We need the magnetic centre of a relay's coil. It is fixed for good in a steel frame wall 1.5 mm thick, and the relay's cover is screwed to its rear end with an M3 screw that enters 5.5 mm. Distances run forward from the wall's inner face: that face is dished 0.5 mm deep around a 5 mm hole, which is countersunk to 6 mm at the back. The coil's bobbin fills 0 to 15.7 mm, with a bore of 7.2 mm at its tightest, and must be kept from sliding off. The closed armature stops at 17.4 mm, against a 0.1 mm shim. It hinges 13.8 mm above the axis, stands 3° open at rest, and needs 12.6 N·mm to move when the coil gives 216 ampere-turns. Pulling on the cover can load the joint sideways with 65 N. Yearly number: 100,000.

Soft low-carbon steel carries the flux, and cold heading forms a stepped round piece like this without turning. It is then drilled, tapped and nickel-plated.

The 7 mm shank fits the bobbin. A head 9.5 mm across and 1.6 mm thick keeps the bobbin on and widens the pole to 71 mm². Over a gap of 0.82 mm, shim included, 216 ampere-turns give 0.33 T and about 3.1 N, or 43 N·mm at the hinge. A plain 7 mm end would give little more than half of that. The steel around the thread then carries about 0.75 T, well below saturation.

The 5 mm spigot passes through the wall and is staked out to 6 mm, flush in the countersink. Its first 1.5 mm is a plain 3.4 mm mouth, so staking cannot close the thread. The M3 thread behind it engages for 4 mm. Sideways, 65 N on the spigot's 10.6 mm² ring is only 6 MPa.

The model, in build123d:

```python
"""Core."""

from build123d import *

FRAME_BACK = 15.4
HINGE_Y = -3.5
IRON_T = 1.5
CORE_D, POLE_D, POLE_T, CORE_SPIGOT = 7, 9.5, 1.6, 5
SHIM_T = 0.1
EMBOSS_H = 0.5
STAKE_D = 6
CORE_MOUTH_D, CORE_MOUTH, CORE_THREAD, CORE_DRILL = 3.4, 1.5, 7, 9
CORE_L = FRAME_BACK - IRON_T - HINGE_Y - SHIM_T
BOBBIN_L = CORE_L - POLE_T


def outline(corners, holes=()):
    """A face from corners, with holes (y, diameter) on its middle line."""
    with BuildSketch() as face:
        with BuildLine():
            Polyline([corner[:2] for corner in corners], close=True)
        make_face()
        for x, y, *radius in corners:
            if radius:
                fillet(face.vertices().sort_by_distance((x, y, 0))[0], *radius)
        for y, d in holes:
            with Locations((0, y)):
                Circle(d / 2, mode=Mode.SUBTRACT)
    return face.sketch


def turned(corners):
    """A round piece from its half section (radius, z)."""
    with BuildPart() as piece:
        with BuildSketch(Plane.XZ):
            add(outline(corners))
        revolve(axis=Axis.Z)
    return piece.part


staked = True

spigot_r, mouth, flare, back = CORE_SPIGOT / 2, CORE_MOUTH_D / 2, (STAKE_D - CORE_SPIGOT) / 2, -IRON_T - EMBOSS_H
stock = flare**2 * (spigot_r + flare / 3) / (spigot_r**2 - mouth**2)
end = [(STAKE_D / 2, back), (spigot_r, back + flare)] if staked else [(spigot_r, back - stock)]
with BuildPart() as core:
    add(turned([(0, end[0][1]), *end, (spigot_r, -EMBOSS_H), (CORE_D / 2, -EMBOSS_H, 0.2), (CORE_D / 2, BOBBIN_L),
                (POLE_D / 2, BOBBIN_L, 0.3), (POLE_D / 2, CORE_L, 0.3), (0, CORE_L)]))
    with Locations((0, 0, back)):  # tapped M3 behind a plain mouth, whose rim alone is staked
        add(turned([(0, -1), (mouth, -1), (mouth, CORE_MOUTH), (1.5, CORE_MOUTH), (1.5, CORE_THREAD), (1.25, CORE_THREAD),
                    (1.25, CORE_DRILL), (0, CORE_DRILL + 0.75)]), mode=Mode.SUBTRACT)

result = core.part
```
